An ioniser bar must hang above a sheet-metal table to draw static off disks. Design its support; five are needed a year.

Datum: the table's top, at the foot of the support's upright face. x runs along the table, y to the rear, z up.

- Table: two M5 threads in pillars under the sheet, at x −64 and −38, y 0.
- Ioniser: 0.42 kg, 230 mm long, 64 mm high and 40 mm thick. Its back has two M4 threads, 28 mm apart across the bar's height, centred at y −50, z 212. The bar slopes 22 degrees, front end down, and lies on the −x side of the support.
- The support must take a 100 N knock along x at the bar without staying bent.
- Operators work beside it, so no sharp edges.

The bar weighs 4 N, so the knock sets the thickness. I use one 6 mm S235 strip, laser-cut and bent once into a foot and an upright, with no weld.

The foot is 76 mm long and 32 mm wide, enough for both table screws. Pushed towards the foot, the support bends it most at the screw hole nearest the upright: 100 × 212 = 21 N m on the 25 mm left beside the hole, or about 140 MPa. S235 yields at 235 MPa, so it springs back.

The upright rises straight for 40 mm, then leans forward in its own plane to reach the bar 50 mm ahead. That needs no second bend. The two 4.5 mm holes at the top are turned 22 degrees, so the bar's slope is built in. The foot's holes are 6.6 mm for M5, which lets the threads in the separate pillars be a little off. Tumbling rounds the edges, and zinc plating protects the steel.

The part in FreeCAD (millimetres):

```python
"""Ioniser stalk."""

import math

import FreeCAD as App
import Part
from FreeCAD import Vector


def grid(us, vs):
    return [(u, v) for u in us for v in vs]


def both(half, middle=0):
    return (middle - half, middle + half)


CLEAR = {3: 3.4, 4: 4.5, 5: 5.5, 6: 6.6, 8: 9, 12: 14, 16: 18}
STALK_T, STALK_HOLES = 6, grid((-64, -38), [0])
IONISER_AT, IONISER_TILT, IONISER_HOLES = (-50, 212), 22, grid([0], both(14))
IONISER = App.Placement(Vector(-STALK_T, *IONISER_AT), App.Rotation(Vector(1, 0, 0), IONISER_TILT))


def prism(span, outline):
    """An outline in y and z, extruded along x."""
    points = [Vector(span[0], y, z) for y, z in outline]
    face = Part.Face(Part.makePolygon(points + points[:1]))
    return face.extrude(Vector(span[1] - span[0], 0, 0))


def folded(span, length, height, t):
    """A strip bent at an inner radius of one thickness; its outer faces lie on x = 0 and z = 0."""
    def at(x, z):
        return Vector(x, span[0], z)

    def bend(r):
        k = r * math.sqrt(0.5)
        return Part.Arc(at(-2 * t, 2 * t - r), at(-2 * t + k, 2 * t - k), at(-2 * t + r, 2 * t))

    edges = [
        Part.LineSegment(at(-length, 0), at(-2 * t, 0)),
        bend(2 * t),
        Part.LineSegment(at(0, 2 * t), at(0, height)),
        Part.LineSegment(at(0, height), at(-t, height)),
        Part.LineSegment(at(-t, height), at(-t, 2 * t)),
        bend(t),
        Part.LineSegment(at(-2 * t, t), at(-length, t)),
        Part.LineSegment(at(-length, t), at(-length, 0)),
    ]
    face = Part.Face(Part.Wire([e.toShape() for e in edges]))
    return face.extrude(Vector(0, span[1] - span[0], 0))


y, z = IONISER_AT
stalk = folded(both(16), 76, 40, STALK_T)
stalk = stalk.fuse(prism((-STALK_T, 0), [(-16, 40), (16, 40), (y + 12, z + 24), (y - 22, z + 24)]))
stalk = stalk.removeSplitter()

for u, v in IONISER_HOLES:
    place = IONISER.multVec(Vector(0, u, v))
    stalk = stalk.cut(Part.makeCylinder(CLEAR[4] / 2, STALK_T, place, Vector(1, 0, 0)))
for u, v in STALK_HOLES:
    stalk = stalk.cut(Part.makeCylinder(CLEAR[6] / 2, STALK_T, Vector(u, v, 0)))

result = stalk
Part.show(result)
```
